A quadcopter's upper shell has two large openings over its electronics. This panel closes them and completes the body's domed top. Sizes in mm from the body's centre, on the plane where upper and lower shell meet; y forward, z up.

- Recess in the upper shell: 50.9 wide at most, from y 39.6 to the body's rear rim at y −50.2, about 32 wide at y −47. Its sides lean out by 0.5° toward the top.
- A ledge 2 wide supports the edge, 1.0 below the surrounding skin. The panel must lie flush with that skin, which peaks at z 23.
- Two cups in the shell, 3.4 across, at (0, 30) and (0, −35), with floors at z 11. The floors are 0.9 thick and take 1.4 × 4 screws from below.
- No screw or sink mark may show on top.
- Shocks of 50 g in the parcel.
- 100,000 a year.

The panel is all appearance, so I mould it in ABS with a fine matt top and keep every fastening on the inside.

A wall of 0.9 mm on a ledge 1.0 mm down leaves 0.1 mm for error, and the outer face continues the shell's own surface. The edge is upright and follows the recess with a gap of 0.13 mm at the rear rim, which grows to about 0.28 mm where the edge stands highest, as the recess's sides lean out.

Two bosses, 3.1 mm across at the foot, reach down into the cups and stop on their floors at z 11. The screws come up through those floors and bite about 3 mm. Thick plastic behind the top would show as a sink mark, so each boss is cored right up to the wall; a core that ended 0.5 mm short would leave up to 1.4 mm of plastic there. The core's end follows the wall's slope, so its pin in the mould is keyed against turning. The core is also the screw's pilot hole, which is why it runs deeper than the screw.

The bosses would still mark a polished top. Their walls are about 1.1 mm thick where they meet the 0.9 mm panel, twice the 0.5 mm or so that a polished face allows, and they can't be thinner there than at the screws, or the mould's core wouldn't draw out. The thickest spot in that joint measures 0.9 + 1.1² / (4 × 0.9) = 1.24 mm, 0.34 mm more than the panel. Well packed ABS shrinks by about 2% in volume, so the top sinks there by some 0.007 mm. The cavity's top face therefore has a fine matt texture (VDI 27), about 0.01 mm from peak to valley, which hides that sink. The upright edge stays smooth, so that it slides out of the mould.

The part in CadQuery (millimetres):

```python
"""Canopy."""

import math
import cadquery as cq

ARM = 116  # centre to rotor axis
SEAM = 88  # centre to the seam between upper shell and pod cover
WALL = 0.9
DRAFT = 1.0
NOSE = [(0, 47.2), (9, 46.2), (16, 43.7), (22, 41.6), (27, 43.2), (37.5, 51.5), (47, 60.6)]
WAIST = [(61.5, 47.6), (50, 35.2), (41, 23.6), (34.5, 12.5), (31.6, 0), (33.5, -10.5), (39, -20.3), (50, -35), (61.5, -47.6)]
TAIL = [(45, -58), (35.5, -49), (29, -45.6), (23.5, -44.7), (16.5, -46.8), (9, -49.3), (0, -50.2)]
POD_R = 13.5
POD_SIDE = [(SEAM - ARM, 10.1), (-20, 10.9), (-11, 12.4)]  # along the arm from the rotor axis, half width
CANOPY = [(0, 39.4), (8, 38), (15, 33.7), (20.4, 26.4), (23.7, 17.5), (25.2, 4.5), (24.2, -9.7), (21.2, -21.5), (18, -33.3), (16.6, -40.5), (16.1, -47), (13, -55), (0, -58)]
ARM_HIGH, ARM_RISE = 7, 0.07  # at the seam, and its slope toward the body
DOME_HIGH, DOME_FALL = 23.5, 12.5
DOME_SIZE, DOME_FULL = (32, 46), (2.5, 3.6)  # half axes; how square it is in front and behind
HUMP_AT, HUMP_SIZE, HUMP_HIGH, HUMP_FALL = -10.5, (7.2, 7.0), 20, 13
SHOULDER, POD_SHOULDER = 13, 7  # width of the rounding at the rim
SINK = 0.5  # the skin starts so far under the parting
SMALL_PILOT = 1.1
SMALL_BOSS = 3.1
CANOPY_SCREWS_AT, CANOPY_FOOT = (30, -35), 11


def on_arm(k, x, y=0, z=0):
    """A place on arm k, measured from its rotor axis, x outward."""
    turn = cq.Location((0, 0, 0), (0, 0, 1), 45 + 90 * k)
    return cq.Vector(*(turn * cq.Location((ARM + x, y, z))).toTuple()[0])


def post(d, z0, z1, draft=DRAFT):
    """A boss or pin, d across at z0, that narrows toward z1."""
    r0, r1 = d / 2, d / 2 - (z1 - z0) * math.tan(math.radians(draft))
    return cq.Workplane(obj=cq.Solid.makeCone(r0, r1, z1 - z0, cq.Vector(0, 0, z0), cq.Vector(0, 0, 1)))


def pilot(d, z0, z1):
    """The hole in which a screw forms its thread, from its mouth at z0."""
    return post(d + 0.04, z0, z1, 0.7)


def blend(a, b, reach):
    """The higher of two surfaces, with a fillet where they meet."""
    return max(a, b) + max(reach - abs(a - b), 0) ** 2 / (4 * reach)


def ease(v, a, b):
    t = min(max((v - a) / (b - a), 0), 1)
    return t * t * (3 - 2 * t)


def curve(points, closed=False):
    return cq.Edge.makeSpline(points, periodic=closed, parameters=[float(i) for i in range(len(points) + closed)])


def pod_plan():
    end = [(POD_R * math.cos(math.radians(a)), POD_R * math.sin(math.radians(a))) for a in range(96, -97, -24)]
    return [*POD_SIDE, *end, *((x, -y) for x, y in POD_SIDE[::-1])]


def symmetric(right):
    return cq.Edge.makeSpline(right + [cq.Vector(-p.x, p.y) for p in right[-2:0:-1]], periodic=True)


# The rim of the shells, all round.
OUTLINE = symmetric(
    [cq.Vector(*p) for p in NOSE]
    + [on_arm(0, *p) for p in pod_plan()]
    + [cq.Vector(*p) for p in WAIST]
    + [on_arm(3, *p) for p in pod_plan()]
    + [cq.Vector(*p) for p in TAIL]
)


def along_arm(p):
    return (abs(p.x) + abs(p.y)) / math.sqrt(2) - ARM


def skin_height(p, from_rim):
    """Height of the upper skin over a place in plan."""
    n = DOME_FULL[p.y < 0]
    out = (abs(p.x / DOME_SIZE[0]) ** n + abs(p.y / DOME_SIZE[1]) ** n) ** (1 / n)
    crown = blend(ARM_HIGH + ARM_RISE * blend(SEAM - p.Length, 0, 6), DOME_HIGH - DOME_FALL * out ** 2.2, 3)
    q = math.hypot((along_arm(p) - HUMP_AT) / HUMP_SIZE[0], (abs(p.x) - abs(p.y)) / math.sqrt(2) / HUMP_SIZE[1])
    crown = blend(crown, HUMP_HIGH + HUMP_FALL * (1 - q if q > 1 else (1 - q * q) / 2), 5)
    t = min(from_rim / (SHOULDER + (POD_SHOULDER - SHOULDER) * ease(along_arm(p), SEAM - ARM, HUMP_AT)), 1)
    return crown * (math.sqrt(t * (2 - t) + 0.05 ** 2) - 0.05) / 0.95 - SINK


def skin_point(p):
    from_rim = OUTLINE.distance(cq.Vertex.makeVertex(p.x, p.y, 0))
    return cq.Vector(p.x, p.y, skin_height(p, from_rim))


def arch(a, b, count=26):
    """Points of the skin from a to b, closer together at the shoulders."""
    return [skin_point(a + (b - a) * (0.425 * (1 - math.cos(math.pi * j / count)) + 0.15 * j / count)) for j in range(count + 1)]


def to_skin(shape, place, depth):
    """A boss or rib that stands at that place and ends depth under the skin."""
    p = skin_point(place)
    along = lambda step: skin_point(place + step) - skin_point(place - step)
    normal = along(cq.Vector(1.5, 0)).cross(along(cq.Vector(0, 1.5))).normalized()
    above = cq.Workplane(cq.Plane(origin=p - normal * depth, normal=normal)).box(60, 60, 60, centered=(True, True, False))
    return shape.translate((p.x, p.y, 0)).cut(above)


def under(net, depth):
    """The net of points that lies under a net of the skin."""
    rows = []
    for i, row in enumerate(net):
        before, after, new = net[max(i - 1, 0)], net[min(i + 1, len(net) - 1)], []
        for j, p in enumerate(row):
            near = [(row[j + way] - p).normalized() * way for way in (-1, 1) if 0 <= j + way < len(row)]
            normal = sum(near, cq.Vector()).cross(after[j] - before[j]).normalized()
            new.append(p - normal * math.copysign(1, normal.z) * depth)
        rows.append(new)
    return rows


def vault(net, outer, inner):
    """A wall between two depths under a net of arches."""
    wires = []
    for i, (back, face) in enumerate(zip(under(net, outer), under(net, inner))):
        if i in (0, len(net) - 1):
            side = (net[i][-1] - net[i][0]).cross(cq.Vector(0, 0, 1)).normalized()
            start = back[0]
            back, face = [[p - side * (p - start).dot(side) for p in row] for row in (back, face)]
        wires.append(cq.Wire.assembleEdges([
            curve(back),
            cq.Edge.makeLine(back[-1], face[-1]),
            curve(face[::-1]),
            cq.Edge.makeLine(face[0], back[0]),
        ]))
    return cq.Workplane(obj=cq.Solid.makeLoft(wires))


def canopy_net():
    plan = cq.Face.makeFromWires(cq.Wire.assembleEdges([OUTLINE]))
    net = []
    for x in range(-27, 28, 2):
        chord = cq.Edge.makeLine(cq.Vector(x, -90, 0), cq.Vector(x, 90, 0)).intersect(plan)
        ends = sorted((v.Center() for v in chord.Vertices()), key=lambda p: p.y)
        net.append(arch(ends[0], ends[-1], 36))
    return net


def canopy_plan():
    """An upright prism on the canopy's outline."""
    edge = symmetric([cq.Vector(*p) for p in CANOPY])
    ring = curve(edge.positions([k / 48 for k in range(48)]), True)
    return cq.Workplane("XY").add(cq.Wire.assembleEdges([ring])).toPending().extrude(30)


def canopy_boss(p):
    """Cored right up to the wall, which closes the core."""
    boss = (
        post(SMALL_BOSS, CANOPY_FOOT, 30, -0.5)
        .rotate((0, 0, 0), (0, 0, 1), 40)
        .cut(pilot(SMALL_PILOT, CANOPY_FOOT, skin_point(p).z))
    )
    return to_skin(boss, p, WALL / 2)


def make_canopy():
    """Its top face is textured to VDI 27, which hides the sink over the bosses' walls."""
    canopy = canopy_plan().intersect(vault(canopy_net(), 0, WALL))
    for y in CANOPY_SCREWS_AT:
        canopy = canopy.union(canopy_boss(cq.Vector(0, y)))
    return canopy


result = make_canopy()
```
